We need the floor board of a small solar toy car, 20,000 a year. Datum: centre of its top face, x across, y to the rear.

- Side rails, 2.5 thick, lie against its long edges at x ±27.5. Their slots, 5.9 long and 2.4 high, are centred at y ±41.
- Two upright ribs at x ±17 have tabs 10 long and 2.5 thick at y −31 and +19.
- Two motor plates have tabs 6 long (along y) and 2.5 thick at (−10.5, 41) and (17, 41).
- The motor, 20 wide, lies on top between the plates. A tie 2.5 × 1 passes round it and the board at x 4.
- A gear, 26 across and 1.5 wide, turns at x −17 ±0.5, y 41, with its axle 7.75 below the top face. It is put in from below.

The car weighs 0.65 N; a side push of 15 N can arrive through one rail. Length up to 140. Dry use, assembled by a child's hands.

Rails, ribs and motor plates all meet this board at right angles, so a flat outline does the whole job: 2.5 mm plywood, laser cut, 55 × 122 mm.

Four edge tabs, 6 long, reach through the rails. Their ends have 0.4 mm chamfers so that a child can start them. The slots for ribs and motor plates are 0.1 mm smaller than their tabs both ways, which holds them without glue. That grip depends on the sheet, so the slots follow its measured thickness.

The gear gets a slot of 4 × 28.5 mm. That leaves 0.75 mm beside it at either end of its play. Its axle stays 5.25 mm below the underside, so the gear is at most 23.8 mm long where it passes through the board, which leaves 2.36 mm at each end.

Two 3.6 mm holes, 11.1 mm ahead of and behind the motor's axis, let the tie run close to the 20 mm wide can, so that it pulls the motor down on the board.

The part in build123d (millimetres):

```python
"""Deck. z = 0 is its underside; the brief's datum, on the top face, is at z = PLY."""

from build123d import *

PLY = 2.5  # set to each batch of sheet as measured
GRIP = 0.1  # a slot is so much smaller than its tab, both ways
LEAD_IN = 0.4  # chamfer on tabs
WHEELBASE = 82
MOTOR_LEN = 25
AXLE_Y = WHEELBASE / 2
DECK_W, DECK_LEN = 55, 122
RAIL_TAB = 6
RIB_X = 17
RIB_TAB, RIB_TABS_Y = 10, (-31, 19)
GEAR_X, GEAR_SLOT = -RIB_X, (4, 28.5)
TIE_X, TIE_HOLE, TIE_HOLE_Y = 4, 3.6, 11.1
PLATE_TAB = 6
CAP_PLATE_X = RIB_X
MOTOR_X = CAP_PLATE_X - PLY / 2 - MOTOR_LEN
SHAFT_PLATE_X = MOTOR_X - PLY / 2


def slot(across, along):
    """A slot that grips a tab of that size."""
    with BuildSketch(mode=Mode.PRIVATE) as hole:
        Rectangle(across - GRIP, along - GRIP)
    return hole.sketch


def tab(length):
    """A tab that stands on y = 0 and reaches through one board."""
    with BuildSketch(mode=Mode.PRIVATE) as tongue:
        Rectangle(length, 2 * PLY)
        chamfer(tongue.vertices().group_by(Axis.Y)[-1], LEAD_IN)
    return tongue.sketch


with BuildPart() as deck:
    with BuildSketch():
        Rectangle(DECK_W, DECK_LEN)
        with Locations([Location((s * DECK_W / 2, y), -90 * s) for s in (-1, 1) for y in (-AXLE_Y, AXLE_Y)]):
            add(tab(RAIL_TAB))
        with Locations([(x, y) for x in (-RIB_X, RIB_X) for y in RIB_TABS_Y]):
            add(slot(PLY, RIB_TAB), mode=Mode.SUBTRACT)
        with Locations((SHAFT_PLATE_X, AXLE_Y), (CAP_PLATE_X, AXLE_Y)):
            add(slot(PLY, PLATE_TAB), mode=Mode.SUBTRACT)
        with Locations((GEAR_X, AXLE_Y)):
            Rectangle(*GEAR_SLOT, mode=Mode.SUBTRACT)
        with Locations((TIE_X, AXLE_Y - TIE_HOLE_Y), (TIE_X, AXLE_Y + TIE_HOLE_Y)):
            Circle(TIE_HOLE / 2, mode=Mode.SUBTRACT)
    extrude(amount=PLY)

result = deck.part
```
